On a hip belt with an adjustable side strap, a plastic ladder lock must hang from the end of the rear belt. This piece ties the two together.

- The lock's bar is 2.4 mm thick and takes 25 mm webbing. Its centre lies 14 mm beyond the end of the belt's last bend.
- The belt is 38 mm wide and ends 9 mm beyond that bend. The bend has an outer radius of 45 mm and turns 46°.
- Tension along the belt: up to 60 N, taken as one drive cable's peak pull.
- The lock must be free to tilt on its bar, and must not come off.
- Sweat, rain and washing.
- Two per suit, 80 a year.

A flat strip of 25 mm polyester webbing, 1 mm thick, goes round the bar and comes back on itself. A closed eye lets the lock tilt and cannot let it go. Thin webbing turns easily round a 2.4 mm bar.

Both legs lie on the belt's outer face, one over the other, and follow its bend for 35°. With the 9 mm of belt past the bend, that makes a lap of about 38 mm, and the same stitching goes through both legs and the belt. Each leg then carries about 30 N, which is 30 / (25 × 1) = 1.2 MPa.

The bar's centre stands 5 mm off the belt's cut end, so the lock does not rub on it. The strip is about 92 mm long and is cut hot to seal its ends.

The model, in build123d:

```python
"""Lock loop."""

import math
from collections import namedtuple
from build123d import *

WAIST = [(62, 25, 30), (59, 46, 45), (48, 23, 70), (16, 56, 45), (81, 30, 30)]
EYE_CLOSE, LAP_GAP = 25, 0.1  # how a loop of webbing comes back onto itself
STRAP_W = 25
STRAP_T = 1
STRAP_BAR = 2.4
LOCK_AT = 14
LOOP_TURN = 35
Folds = namedtuple("Folds", "t ahead behind")
ABOUT = Rot(0, 0, 180)


def allowance(turn, radius, t):
    return math.radians(abs(turn)) * (radius + t / 2)


def length(steps, t):
    return sum(run + allowance(turn, radius, t) for run, turn, radius in steps)


def walked(steps, t=0):
    """Where the underside of a strip has got to after these steps."""
    frame = Location()
    for run, turn, radius in steps:
        centre = t + radius if turn > 0 else -radius
        frame = frame * Pos(run, 0, centre) * Rot(0, -turn, 0) * Pos(0, 0, -centre)
    return frame


def down(steps, out=0):
    """The same way as folds toward the body, for a layer that lies further out."""
    return [(run, -turn, radius + out) for run, turn, radius in steps]


def straight(run):
    return [(run, 0, 0)]


def eye(run, bar, t, lap=0, side=1):
    """After a run, webbing goes round a bar, comes back onto itself, and is bar-tacked along the lap."""
    close = math.radians(EYE_CLOSE)
    slope = (bar - LAP_GAP - (bar + t) * (1 - math.cos(close))) / math.sin(close)
    return [(run, side * (180 + EYE_CLOSE), bar / 2), (slope, -side * EYE_CLOSE, bar / 2)] + (straight(lap) if lap else [])


def folded(flat, folds):
    """The flat pattern with its thickness, folded. Its edges run along x wherever it bends."""
    t, solids = folds.t, []
    for side, steps in ((Location(), folds.ahead), (ABOUT, folds.behind)):
        pattern = side * flat.face()
        for k, (run, turn, radius) in enumerate(steps):
            x, frame = length(steps[:k], t), side * walked(steps[:k], t)
            if run:
                leaves = (pattern & Pos(x + run / 2, 0) * Face.make_rect(run, 1000)).faces()
                solids += [frame * Pos(-x, 0) * Solid.extrude(leaf, (0, 0, t)) for leaf in leaves]
            if turn:
                middle, hinge = x + run + allowance(turn, radius, t) / 2, Axis((run, 0, t + radius if turn > 0 else -radius), (0, -turn, 0))
                for span in (pattern & Edge.make_line((middle, -500), (middle, 500))).edges():
                    cut = Face.make_rect(span.length, t, Plane((run, span.center().Y, t / 2), x_dir=(0, 1, 0), z_dir=(1, 0, 0)))
                    solids.append(frame * Solid.revolve(cut, abs(turn), hinge))
    return solids[0].fuse(*solids[1:], tol=1e-4).clean()


def strip(folds, width):
    """The flat of a plain length of webbing."""
    ahead, behind = length(folds.ahead, folds.t), length(folds.behind, folds.t)
    return Pos((ahead - behind) / 2, 0) * Face.make_rect(ahead + behind, width)


LOCK_EYE = eye(LOCK_AT, STRAP_BAR, STRAP_T)
LOCK_LOOP = Folds(STRAP_T, LOCK_EYE + [(walked(LOCK_EYE, STRAP_T).position.X, LOOP_TURN, WAIST[1][2] + STRAP_T + LAP_GAP)] + straight(1), down([(0, LOOP_TURN, WAIST[1][2])]) + straight(1))


def flat_lock_loop():
    return strip(LOCK_LOOP, STRAP_W)


with BuildPart() as loop:
    add(folded(flat_lock_loop(), LOCK_LOOP))

result = loop.part
```
